Background: a hand knob raises the column of a shooting rest through a rack. This part joins the knob's shaft to the rack. Positions are along its axis, from the column's mid-plane.

- Rack: module 1, 20 degrees, pitch line 6.8 mm from this part's axis. It is cut across a round ram and is 15.5 mm wide at the tooth roots.
- Goes in endways through a 16 mm bore that stops at +8.5 mm. A concentric 8 mm hole continues 8 mm deeper.
- The shaft's end face is at −8 mm. Its socket is 8 mm across for 12 mm, then 7 mm across to a depth of 22 mm.
- A retaining groove thins the shaft to 12 mm across, from 5.4 to 9.6 mm behind its end face.
- Hand torque up to 2 N m; permanent joint to the shaft.
- Oiled, hidden, outdoors. 1,000 a year.

The pitch line at 6.8 mm suits 13 teeth with a profile shift of 0.3. Thirteen teeth would be undercut below a shift of about 0.24, so this one is clean. The tips measure 15.6 mm and pass through the 16 mm bore. A 16 mm face covers the whole rack.

The rack is only about 10.6 mm wide at its pitch line. Two newton metres there gives 308 N, or about 100 MPa in the tooth root, which C45 carries without hardening.

The blank is turned, then hobbed. A 7.94 mm pilot runs in the blind hole, and a 7.98 mm spigot centres the part in the shaft. Both lie below the 11.1 mm root diameter, so the hob runs out freely. Only the 7 mm knurled tang is a press fit. It starts 11.5 mm into the shaft, past the groove, where the wall is thick. The finish is black.

The part in CadQuery (millimetres):

```python
"""Pinion. z = 0 is the teeth's end face at +8 mm, on the pilot's side; z runs towards the shaft, so a position in the brief is 8 - z."""

from math import acos, cos, pi, radians, sin, tan
import cadquery as cq

MODULE, TEETH, SHIFT, BACKLASH, PRESSURE, PINION_W = 1, 13, 0.3, 0.08, 20, 16
PILOT_D = 8
PILOT_L = 7
SPIGOT_D = 8
SPIGOT_L = 11.5
TANG_D, TANG_L = 7, 9.5  # the knurled tang is pressed in beyond the groove, where the shaft's wall is whole


def make_turned(profile):
    """A solid of revolution from its outline, given from the lower end to the upper."""
    points = [(0, profile[0][1]), *profile, (0, profile[-1][1])]
    return cq.Workplane("XZ").polyline(points).close().revolve(360, (0, 0, 0), (0, 1, 0))


PINION_TIP_R = MODULE * (TEETH / 2 + 1 + SHIFT)
PILOT_R, SPIGOT_R, TANG_R = PILOT_D / 2 - 0.03, SPIGOT_D / 2 - 0.01, TANG_D / 2 + 0.005
TANG_AT, PINION_L = PINION_W + SPIGOT_L, PINION_W + SPIGOT_L + TANG_L
PINION_PROFILE = [(PILOT_R - 0.5, -PILOT_L), (PILOT_R, 0.5 - PILOT_L), (PILOT_R, 0), (PINION_TIP_R, 0), (PINION_TIP_R, PINION_W),
                  (SPIGOT_R, PINION_W), (SPIGOT_R, TANG_AT - 1), (TANG_R, TANG_AT), (TANG_R, PINION_L - 1), (TANG_R - 0.4, PINION_L)]

alpha, pitch_r = radians(PRESSURE), MODULE * TEETH / 2
base_r, root_r = pitch_r * cos(alpha), pitch_r - MODULE * (1.25 - SHIFT)
half = (MODULE * (pi / 2 + 2 * SHIFT * tan(alpha)) - BACKLASH) / (2 * pitch_r) + tan(alpha) - alpha
radii = [base_r + (PINION_TIP_R + 0.1 - base_r) * k / 5 for k in range(6)]
angles = [pi / TEETH - half + tan(acos(base_r / r)) - acos(base_r / r) for r in radii]
flank = [(r * cos(a), r * sin(a)) for r, a in zip(radii, angles)]
other_flank = [(x, -y) for x, y in reversed(flank)]
gap = (
    cq.Workplane("XY")
    .moveTo(root_r, -0.45 * MODULE)
    .lineTo(root_r, 0.45 * MODULE)
    .lineTo(*flank[0])
    .spline(flank[1:], includeCurrent=True)
    .lineTo(PINION_TIP_R + 1, 0)
    .lineTo(*other_flank[0])
    .spline(other_flank[1:], includeCurrent=True)
    .close()
    .extrude(PINION_W)
)

pinion = make_turned(PINION_PROFILE)
for k in range(TEETH):
    pinion = pinion.cut(gap.rotate((0, 0, 0), (0, 0, 1), (180 + 360 * k) / TEETH))

result = pinion
```
